Job: close the near edge of a pinball playfield, let the launcher's rod through and take the force when a child tugs at it. Datum: x from the middle of the game, heights from the playfield's underside.

The playfield is 9 thick and is glued to the rail's far face. Balls roll underneath, so nothing may hang below height 0. Side walls are 284 apart, with housings 3 deep and 8.2 wide from height −2 to 19.5, corner radius 2; a 1.2 mm pin enters each end at height 8. A 4 mm rod slides through at x 123, height 17. It is guided elsewhere, and its 8 mm rubber buffer strikes the near face. A block on the playfield, 24.5 wide round x 128, pushes the rail toward the player with up to 50 N. A sheet-metal shield lies on the top edge at height 24, held by 1.4 × 20 brads at x −23 and −13.

10,000 a year, indoors.

The shield sets the height at 24 mm and the housings set the thickness at 8 mm. What remains is whether pine can take the tug. I ignore the glued playfield and let the rail span 284 mm alone: 50 N, 19 mm from one end, gives 50 × 19 × 265 / 284 = 886 N·mm. At the rod's hole 19 × 8 mm of wood is left, so the stress is 886 / (19 × 8² / 6) = 4.4 MPa. Pine carries that easily, but the glue must stop the rail from twisting.

The hole is 5 mm, 0.5 mm clear all round the rod, so the rail never fights the real guide.

End tongues are 15 mm high and 3 mm long, under a 9 mm shoulder that hides the housings. Their 2.5 mm root radius fits in the height left above. The brads get 1.1 mm pilots, 10 mm deep, in the middle of the top edge. The rail is routed from planed strip, drilled and painted. The tongues, the end shoulders and the far face up to height 9 stay bare, since glue holds poorly on paint.

The part in FreeCAD (millimetres):

```python
"""Cross rail, lying flat: x from the middle of the game, y is the brief's height, z runs from the far face (0) to the near face."""

import FreeCAD as App
import Part
from FreeCAD import Vector

ROOT_R = 2.5
WIDTH = 300
WALL = 8
CROSS_H = 24
INSIDE = WIDTH / 2 - WALL
FIELD_T = 9
HOUSING, SHOULDER = 3, 9  # depth of the side walls' housings; how far the tongues stop under the top
CROSS_PINS = (8,)
BRAD_PILOT = 1.1
PIN_PILOT = 1
PILOT_DEPTH = 10
RAIL_W = 8
LANE_W = 28
LANE_X = INSIDE - LANE_W / 2
FUNNEL_X = -(LANE_W + RAIL_W) / 2  # midway between the left wall and the lane rail
DRAIN_NAILS_X = (-5, 5)
ROD_X, ROD_Z = -5, 8  # off the middle, which leaves room for fingers beside the wall
ROD_HOLE = 5


def pilots(body, points, along, depth=PILOT_DEPTH, d=PIN_PILOT):
    """Blind pilot holes in the given piece."""
    for point in points:
        body = body.cut(Part.makeCylinder(d / 2, depth, Vector(*point), Vector(*along)))
    return body


def cross_piece(height, pins):
    """A board between the side walls, with a tongue and nail pilots at each end."""
    end = INSIDE + HOUSING
    tongue_h = height - SHOULDER
    board = Part.makeBox(2 * INSIDE, height, WALL, Vector(-INSIDE, 0, 0))
    board = board.fuse(Part.makeBox(2 * end, tongue_h, WALL, Vector(-end, 0, 0))).removeSplitter()
    roots = [
        edge
        for edge in board.Edges
        if abs(abs(edge.CenterOfMass.x) - INSIDE) < 0.01
        and abs(edge.CenterOfMass.y - tongue_h) < 0.01
    ]
    board = board.makeFillet(ROOT_R, roots)
    for side in (-1, 1):
        board = pilots(board, [(side * end, h, WALL / 2) for h in pins], (-side, 0, 0))
    return board


rail = cross_piece(CROSS_H, CROSS_PINS)
rail = rail.cut(
    Part.makeCylinder(ROD_HOLE / 2, WALL + 2, Vector(LANE_X + ROD_X, FIELD_T + ROD_Z, -1))
)
rail = pilots(
    rail, [(FUNNEL_X + x, CROSS_H, WALL / 2) for x in DRAIN_NAILS_X], (0, -1, 0), d=BRAD_PILOT
)

result = rail
Part.show(result)
```
